A rescue parachute is fired upward through the rear cover of a small aircraft. This part closes the opening until then.
- Opening: 180 x 225 mm with rounded corners, in a level land. A gate 150 mm wide, for the parachute's ropes, leads out of its front edge.
- A ring of adhesive foam, 3 mm thick, lies round it: 200 x 245 mm outside, 55 mm corner radius, 9 mm wide. The part rests on this ring and is held by it.
- The cover is 2 mm thick. Under it a like ring stands on the parachute's canister, and the cover squeezes each ring by 0.4 mm.
- A short film hinge is stuck to its rear edge, to keep it out of the propellers once it is open. It is 30 mm long and grips 6 mm of the part.
- The parachute must throw it open without being slowed or torn.
- It stands in sun, and must keep dust and showers off the parachute.
- Ten a year.

This lid has to stay shut in normal use and offer almost no resistance once. So it should be light, smooth, and held shut only by the foam.

It is a flat piece of 2 mm ASA, which stands sunlight and takes adhesive. It weighs about 0.09 kg, so the parachute hardly feels it. One laser cut makes it, with no tool to pay for at ten a year.

The size is 192 x 237 mm. Its edge lies 4 mm inside the foam's outer edge, and 5 mm of its rim rests on the ring. In front, the foam bridges the gate and holds nothing there. Nor does it seal there by itself: between the two rings it leaves a slit, 150 mm wide and 2 - 2 x 0.4 = 1.2 mm high, through which showers could reach the parachute. So a strip of soft foam, 150 x 9 mm and 2 mm thick, is stuck under the upper ring and fills it. The strip only rests on the lower ring, so it doesn't hold the lid down. The bond is narrow, so it peels easily. The corner radius of 51 mm runs parallel to the foam's 55 mm, so the overlap is even, and no sharp corner can catch the canopy or its lines. There are no ribs or open holes, since either could snag.

The film hinge is too weak to hold the lid once it is thrown open. Such tape peels at about 0.5 N/mm, so 30 mm of it hold 15 N. The lid's middle swings 96 mm from its rear edge, and pulls with 0.09 x 5² / 0.096 = 23 N at only 5 m/s, and with 375 N at 20 m/s. The lid would tear off and could fly into the propellers. So it has four 4.1 mm holes for 4 mm blind rivets, in a 25 mm square at the middle of its rear edge, the rear pair 12 mm from that edge. A strap of 50 mm polyester webbing, riveted there and in the same way to the cover behind the foam, replaces the film. Four rivets bear on 4 x 4 x 2 = 32 mm² of ASA, which holds about 1.3 kN at 40 MPa. Their smooth heads go under the lid and their tails onto washers on the webbing, so that they don't snag. They are closed-end rivets, since common ones are hollow and could let showers through to the parachute. The cover's designer is asked for four like holes, in a 25 mm square whose front pair lies 10 mm behind the foam. The strap is riveted to both before the cover goes onto the aircraft, while the cover's underside can be reached.

The part in FreeCAD (millimetres):

```python
"""Parachute hatch."""

import FreeCAD as App
import Part
from FreeCAD import Vector

SKIN = 2
HATCH = (200, 245, 55)
RIVET_HOLE = 4.1  # for 4 mm blind rivets
STRAP_RIVETS = [(HATCH[0] / 2 - 4 - inset, y) for inset in (12, 37) for y in (-12.5, 12.5)]  # inset from the rear edge, which lies toward +x


def parachute_hatch_blank():
    length, width = HATCH[0] - 8, HATCH[1] - 8
    plate = Part.makeBox(length, width, SKIN, Vector(-length / 2, -width / 2, 0))
    corners = [e for e in plate.Edges if e.BoundBox.ZLength > SKIN / 2]
    plate = plate.makeFillet(HATCH[2] - 4, corners)
    # the strap keeps the opened lid out of the propellers
    holes = [Part.makeCylinder(RIVET_HOLE / 2, SKIN + 2, Vector(x, y, -1)) for x, y in STRAP_RIVETS]
    return plate.cut(holes)


result = parachute_hatch_blank()
Part.show(result)
```
